We need the shell of a 1,500 W motor for a farm cart. It holds a wound stator, 94 mm across and 88 mm long, starting 18 mm from the shell's front end, against 4.5 N m of torque (7.2 N m at peak). A hole in the stator's underside, 5.2 mm across, 3 mm deep and 62 mm from the shell's front end, takes the tip of an M5 set screw. End shields with 94 mm spigots, 4 mm deep, close both ends of its 135 mm length, drawn together by four M5 bolts on a 107 mm circle. A 10 mm cable enters at 123 mm from the front. A fan at the rear blows air along the outside, under a cowl of 118 mm inner diameter that overlaps the rear end. Up to about 260 W of heat must leave. The yearly need is 600.

Air flows lengthwise and every feature can run lengthwise too, so an extrusion suits: 6063-T6 carries heat well, and one profile serves at 600 a year.

The wall is 3.5 mm. Outside it stand 32 fins, 2 mm thick and 7.5 mm high. They more than double the surface of a plain tube. Four bosses between the fins take the tie bolts in 5.5 mm holes and reach 117 mm across, inside the cowl.

The 94 mm bore is machined right through, so stator and both shields share one axis. The stator is shrunk in. Because aluminium grows more than steel when hot, a 5 mm hole through the lower flat pad takes a screw that stops the stator turning. The upper pad has a 13 mm hole for the cable and its grommet.

The part in build123d (millimetres):

```python
"""Motor body: y is up, and z runs rearward from the motor's mounting face, so the shell's front end is at z = 10."""

import math
from build123d import *

def polar(r, angle, about=(0, 0)):
    return about[0] + r * math.cos(math.radians(angle)), about[1] + r * math.sin(math.radians(angle))


def ring_of(r, count, first=0):
    return [polar(r, first + 360 * k / count) for k in range(count)]


def heading(a, b):
    return math.degrees(math.atan2(b[1] - a[1], b[0] - a[0]))


def rad(r):
    """A corner's third number is a chamfer; rad(r) makes it a radius."""
    return -r


def corners(points, closed=True):
    """Lines (start, end) and arcs (start, middle, end) along points, with their corners broken."""
    ends = []
    for k, p in enumerate(points):
        size, at = p[2] if len(p) > 2 else 0, p[:2]
        if not size:
            ends.append([at])
            continue
        back, on = heading(at, points[k - 1]), heading(at, points[(k + 1) % len(points)])
        opening = (on - back + 180) % 360 - 180
        half = math.radians(abs(opening) / 2)
        leg = size if size > 0 else -size / math.tan(half)
        middle = [polar(size - size / math.sin(half), back + opening / 2, at)] if size < 0 else []
        ends.append([polar(leg, back, at), *middle, polar(leg, on, at)])
    path = []
    for k, end in enumerate(ends):
        path += [tuple(end)] if len(end) > 1 else []
        if (closed or k + 1 < len(ends)) and math.dist(end[-1], ends[(k + 1) % len(ends)][0]) > 1e-6:
            path.append((end[-1], ends[(k + 1) % len(ends)][0]))
    return path


CLEAR = {3: 3.4, 4: 4.5, 5: 5.5, 6: 6.6, 8: 9, 10: 11}
BODY_Z, BODY_BORE, BODY_WALL_R, FIN_R, FIN_T, FIN_STEP, PAD_W = (10, 145), 94, 50.5, 58, 2, 7.5, 24
TIE_R, TIE_BOSS = 53.5, 5
TIES = ring_of(TIE_R, 4, 45)
STATOR_SCREW_Z = 72
LEAD_Z = 133
LEAD_HOLE = 13


def face_of(path, plane=Plane.XY):
    return plane * Face(Wire([Edge.make_line(*s) if len(s) == 2 else Edge.make_three_point_arc(*s) for s in path]))


def outline(points, plane=Plane.XY):
    return face_of(corners(points), plane)


def section(points):
    """A half section (radius, height) to revolve about z."""
    return outline(points, Plane.XZ)


def level(z):
    return Plane.XY.offset(z)


def raise_to(sketch, z0, z1, draft=0, mode=Mode.ADD):
    """Extrudes a sketch that lies at z0 up or down to z1, narrowing by the draft."""
    if draft and (sketch.normal_at().Z > 0) != (z1 > z0):
        sketch = -sketch
    extrude(sketch, abs(z1 - z0), dir=(0, 0, math.copysign(1, z1 - z0)), taper=draft, mode=mode)


def bosses(points, r, z0, z1, draft=0, mode=Mode.ADD):
    top = r - abs(z1 - z0) * math.tan(math.radians(draft))
    planes = [Plane((*p, z0), z_dir=(0, 0, z1 - z0)) for p in points]
    add([Solid.make_cone(r, top, abs(z1 - z0), p) if draft else Solid.make_cylinder(r, abs(z1 - z0), p) for p in planes], mode=mode)


def holes(points, d, z0, z1, draft=0):
    bosses(points, d / 2, z0, z1, draft, Mode.SUBTRACT)


def hole_along(at, way, d, depth):
    add(Solid.make_cylinder(d / 2, depth, Plane(at, z_dir=way)), mode=Mode.SUBTRACT)


def turn_off(points):
    revolve(section(points), Axis.Z, mode=Mode.SUBTRACT)


def bore_out(points):
    """Bores along a line of (radius, height), out to the axis."""
    turn_off([(0, points[0][1]), *points, (0, points[-1][1])])


def motor_section():
    """The extrusion's outside: four tie bosses, a flat pad above and below, fins between."""
    def rib(angle, half, top, corner):
        foot = math.sqrt(BODY_WALL_R**2 - half**2)
        return [(*polar(math.hypot(r, s), angle + math.degrees(math.atan2(s, r))), *c) for r, s, *c in ((foot, -half), (top, -half, rad(corner)), (top, half, rad(corner)), (foot, half))]
    ribs = {a: (TIE_BOSS, TIE_R + TIE_BOSS, TIE_BOSS - 0.5) for a in (45, 135, 225, 315)} | {a: (PAD_W / 2, FIN_R - 2, 1) for a in (90, 270)}
    for middle in (0, 180):
        ribs |= {(middle + FIN_STEP * (k - 4.5)) % 360: (FIN_T / 2, FIN_R, 0.8) for k in range(10)}
        ribs |= {middle + 90 + s * (19.5 + FIN_STEP * k): (FIN_T / 2, FIN_R, 0.8) for s in (1, -1) for k in range(3)}
    return [p for a in sorted(ribs) for p in rib(a, *ribs[a])]


with BuildPart() as body:
    raise_to(outline(motor_section(), level(BODY_Z[0])), *BODY_Z)
    bore_out([(BODY_BORE / 2 + 0.5, BODY_Z[0]), (BODY_BORE / 2, BODY_Z[0] + 0.5), (BODY_BORE / 2, BODY_Z[1] - 0.5), (BODY_BORE / 2 + 0.5, BODY_Z[1])])
    holes(TIES, CLEAR[5], *BODY_Z)
    hole_along((0, FIN_R, LEAD_Z), (0, -1, 0), LEAD_HOLE, 14)
    hole_along((0, -FIN_R, STATOR_SCREW_Z), (0, 1, 0), 5, 14)

result = body.part
```
